The rear half of the casing round an exoskeleton's right thigh drive. It keeps hands and clothing off the motor and belt, and carries no load beyond a hand's push.

Datum: hip axis; X forward, Y up, Z outboard.

- Motor and brake: a 40 mm cylinder along Y, centred on X −13.6, Z 34.5, from Y −182 to −59. Both slide up to 0.8 mm either way along X to tighten the belt.
- Frame: rear edge at X −34 down to Y −140, −31.5 at Y −220 and −24.5 at Y −300. M3 threads enter it from behind at Y −62, −150 and −248, Z 8.
- A front cover laps over this part. Its rear edge runs from X −29 at Y 20, through −20 at Y −124, to 12 at Y −316.
- The lower end must be closed outboard of Z 21, at the frame's end, leaving the sliding link below free.
- It comes off with one hand tool for service.
- 50 a year; no budget for a mould.

A thin, doubly curved skin with screw pads on its inside, needed 50 times a year, is a job for sintered PA12, then paint.

The wall is 2 mm and stays close to the motor, to keep the thigh slim. It stands at about X −38 behind and Z 58 outboard, which leaves about 0.8 to 2.5 mm of air round the motor. The least is at the motor's lower end, and only about 0.3 mm is left there with the motor slid right back to tighten the belt. A print that touches is scraped inside until it clears. Below the motor the section shrinks with the frame.

The front edge runs 3 to 5 mm under the front cover's edge all the way down. The lap hides the seam and leaves no slot into the drive, even when the prints vary a little.

Three pads bridge from the wall to the frame's edge. Each is 12 mm tall at the frame and 10 mm deep, with 2.5 mm of nylon under the M3 head and a 6.5 mm bore for the key. So the screws pull on solid pads and not on the thin skin.

A 2 mm end wall closes the bottom from Z 21 outward, and the skin is trimmed on a slant close to it. Behind X −23 the slant cuts into the wall too, and thins it to about 1.4 mm where it meets the skin. That is enough for a wall that only closes a gap.

CAD program (build123d, mm):

```python
"""Thigh shell right."""

import math
from functools import cache
from build123d import *

CLEARANCE = {2.5: 2.9, 3: 3.4, 4: 4.5, 5: 5.5, 6: 6.6, 8: 9, 10: 11}
FRAME_SHOULDER = -38
THIGH_EDGE = [(34, FRAME_SHOULDER), (34, -140), (31.5, -220), (24.5, -300)]  # half width, height
THIGH_COVER_SCREWS = (-62, -150, -248)
COVER_SCREW_Z = 8
SHELL_T = 2
COVER_RIM_Z = 2
THIGH_COVER = [
    (116, 46, 48, 30, 6, 52, -16, 51, -31, 45),
    (68, 49, 52, 32, 6, 63, -17, 61, -30, 51),
    (20, 50, 54, 34, 6, 69, -16, 67, -29, 57),
    (-28, 50, 54, 34, 6, 69, -15, 67, -27, 59),
    (-76, 50, 54, 34, 7, 68, -13, 66.5, -24, 60),
    (-124, 50, 53, 34, 9, 67, -10, 66, -20, 61),
    (-172, 48, 51, 34, 12, 66, -6, 65, -15, 61.5),
    (-220, 43, 46, 33, 14, 62, 1, 61.5, -7, 58.5),
    (-268, 36, 39, 26, 17, 52, 8, 51.5, 2, 49),
    (-316, 29, 31, 18, 21, 39, 16, 38.7, 12, 37),
]
THIGH_COVER_END = ((-30, -300), (34, -314))
THIGH_WALL_Y = -299.5
END_WALL_Z = 21
THIGH_SHELL = [
    (28, -38.5, 30, -14, 57, -26),
    (-19, -38.5, 33, -14, 58, -24),
    (-66, -38, 34.5, -13.6, 58.1, -21),
    (-113, -37.5, 34.5, -13.6, 58.1, -17),
    (-160, -37.5, 34.5, -13.6, 58.1, -12),
    (-207, -36, 33, -10, 56.5, -5),
    (-254, -32, 27, -6, 49, 3),
    (-312, -27, 18, -2, 35, 15),
]


def sin(angle):
    return math.sin(math.radians(angle))


def cos(angle):
    return math.cos(math.radians(angle))


def half_width(edge, y):
    (x0, y0), (x1, y1) = next((a, b) for a, b in zip(edge, edge[1:]) if b[1] <= y)
    return x0 + (x1 - x0) * (y - y0) / (y1 - y0)


def layer(z):
    return Plane.XY.offset(z)


def across(y):
    """The plane square to a link at height y: sketches in X and Z, and extrudes downward."""
    return Plane.XZ.offset(-y)


def upright(x):
    return Plane.YZ.offset(x)


def outline(*points):
    """A polygon; a third number rounds that corner."""
    area = sum(a[0] * b[1] - b[0] * a[1] for a, b in zip(points, points[1:] + points[:1]))
    with BuildSketch() as sketch:
        Polygon(*[p[:2] for p in points[:: 1 if area > 0 else -1]], align=None)
        for x, y, *radius in points:
            if radius and radius[0]:
                fillet(sketch.vertices().sort_by_distance((x, y, 0))[0], radius[0])
    return sketch.sketch


def panel(x0, x1, y0, y1, radius=0):
    return outline((x0, y0, radius), (x1, y0, radius), (x1, y1, radius), (x0, y1, radius))


@cache
def turning(*profile):
    """A solid of revolution about Z from (diameter, z) pairs."""
    with BuildPart() as part:
        with BuildSketch(Plane.XZ):
            add(outline(*[(d / 2, z) for d, z in profile]))
        revolve(axis=Axis.Z)
    return part.part


def plain(d, depth):
    return turning((0, 0), (d, 0), (d, -depth), (0, -depth))


def drill(cutter, way, points):
    """Cuts a hole from each point along way."""
    with Locations(*[Plane(point, z_dir=-Vector(way)).location for point in points]):
        add(cutter, mode=Mode.SUBTRACT)


def wall_section(y, curve, tail, thickness):
    """The cut through a cover's wall at height y: a smooth curve, then a flat tail if there is one. The room lies to the left of the curve, or to the right if the thickness is negative, as for this shell."""

    def inward(a, b):
        return Vector(a.Z - b.Z, 0, b.X - a.X).normalized() * thickness

    outer = [Vector(x, y, z) for x, z in curve]
    inner = [p + inward(outer[max(k - 1, 0)], outer[min(k + 1, len(outer) - 1)]) for k, p in enumerate(outer)]
    inner[0] = Vector(inner[0].X, y, outer[0].Z)
    steps = list(range(len(outer)))
    ends = [outer[-1], inner[-1]]
    if tail:
        edge = Vector(tail[0], y, tail[1])
        ends[1:1] = [edge, edge + inward(outer[-1], edge)]
    return Wire([Edge.make_spline(outer, parameters=steps), *[Edge.make_line(a, b) for a, b in zip(ends, ends[1:])],
                 Edge.make_spline(inner[::-1], parameters=steps), Edge.make_line(inner[0], outer[0])])


def cover_curve(rim, wide, wide_z, crown, high, crease, crease_z):
    flank = [(wide - (wide - rim) * (1 - t) ** 2, COVER_RIM_Z + (wide_z - COVER_RIM_Z) * t) for t in (0, 0.3, 0.6, 0.85)]
    corner = [(crown + (wide - crown) * cos(a) ** 0.75, wide_z + (high - wide_z) * sin(a) ** 0.75) for a in (5, 22, 42, 62, 79)]
    top = [(crown, high), ((crown + crease) / 2, high - (high - crease_z) / 4), (crease, crease_z)]
    return flank + corner + top


def shell_curve(rear, turn_z, level, high, front):
    stop = math.degrees(math.acos(max(level - front, 0) / (level - rear)))
    wall = [(rear, COVER_RIM_Z + (turn_z - COVER_RIM_Z) * t) for t in (0, 0.35, 0.7)]
    bend = [(level - (level - rear) * cos(stop * t), turn_z + (high - turn_z) * sin(stop * t)) for t in (0, 0.2, 0.4, 0.6, 0.8, 1)]
    run = max(front - level, 0)
    return wall + [(x + run * (k / 5) ** 3, z) for k, (x, z) in enumerate(bend)]


def between_rows(rows, y, column):
    return half_width([(row[column], row[0]) for row in rows], y)


def end_walls(cover_rows, shell_rows, y):
    """The parts of an end wall that belong to the cover and to the shell."""
    rim, wide, wide_z, crown, high, crease, crease_z = (between_rows(cover_rows, y, column) for column in range(1, 8))
    rear, turn_z, level, top, front = (between_rows(shell_rows, y, column) for column in range(1, 6))
    ahead = cover_curve(rim, wide - 0.8, wide_z, crown, high - 1.7, crease, crease_z - 1.7)
    behind = shell_curve(rear + 0.7, turn_z, level, top - 1.2, front)
    walls = []
    for points, span in ((ahead, (front + 1, 60)), (behind, (-60, front - 1.5))):
        with BuildPart() as wall:
            with BuildSketch(across(y)):
                add(outline(*points, (points[-1][0], COVER_RIM_Z)))
                add(panel(*span, END_WALL_Z, 70), mode=Mode.INTERSECT)
            extrude(amount=SHELL_T)
        walls.append(wall.part)
    return walls


def screw_pads(side, edge, heights, wall_x):
    """Pads that bridge from a cover's wall to the edge of the frame."""
    with BuildPart() as pads:
        with BuildSketch(layer(COVER_RIM_Z + 1)):
            for y in heights:
                add(outline(*[(side * half_width(edge, y + d), y + d) for d in (-6, 6)], *[(wall_x(y + d), y + d) for d in (6, -6)]))
        extrude(amount=2 * (COVER_SCREW_Z - COVER_RIM_Z - 1))
    return pads.part


def cover_screw_seats(side, edge, heights):
    return [(side * (half_width(edge, y) + 2.5), y, COVER_SCREW_Z) for y in heights]


def cover_screw_holes(side, edge, heights):
    seats = cover_screw_seats(side, edge, heights)
    drill(plain(CLEARANCE[3], 4), (-side, 0, 0), seats)
    drill(plain(6.5, 30), (side, 0, 0), seats)


def rear_shell(rows, wall, edge, screws, end=None, clearing=None):
    with BuildPart() as shell:
        add(Solid.make_loft([wall_section(row[0], shell_curve(*row[1:]), None, -SHELL_T) for row in rows]))
        add(wall)
        if end:
            with BuildSketch():
                add(outline(*end, (60, end[1][1]), (60, -400), (-40, -400), (-40, end[0][1])))
            extrude(amount=80, mode=Mode.SUBTRACT)
        if clearing:
            with BuildSketch(upright(-60)):
                add(outline((clearing[0], 0), (20, 0), (20, clearing[1]), (*clearing, 8)))
            extrude(amount=60, mode=Mode.SUBTRACT)
        add(screw_pads(-1, edge, screws, lambda y: between_rows(rows, y, 1) + 0.8))
        cover_screw_holes(-1, edge, screws)
    return shell.part


@cache
def make_thigh_shell_right():
    return rear_shell(THIGH_SHELL, end_walls(THIGH_COVER, THIGH_SHELL, THIGH_WALL_Y)[1], THIGH_EDGE, THIGH_COVER_SCREWS, end=THIGH_COVER_END)


result = make_thigh_shell_right()
```
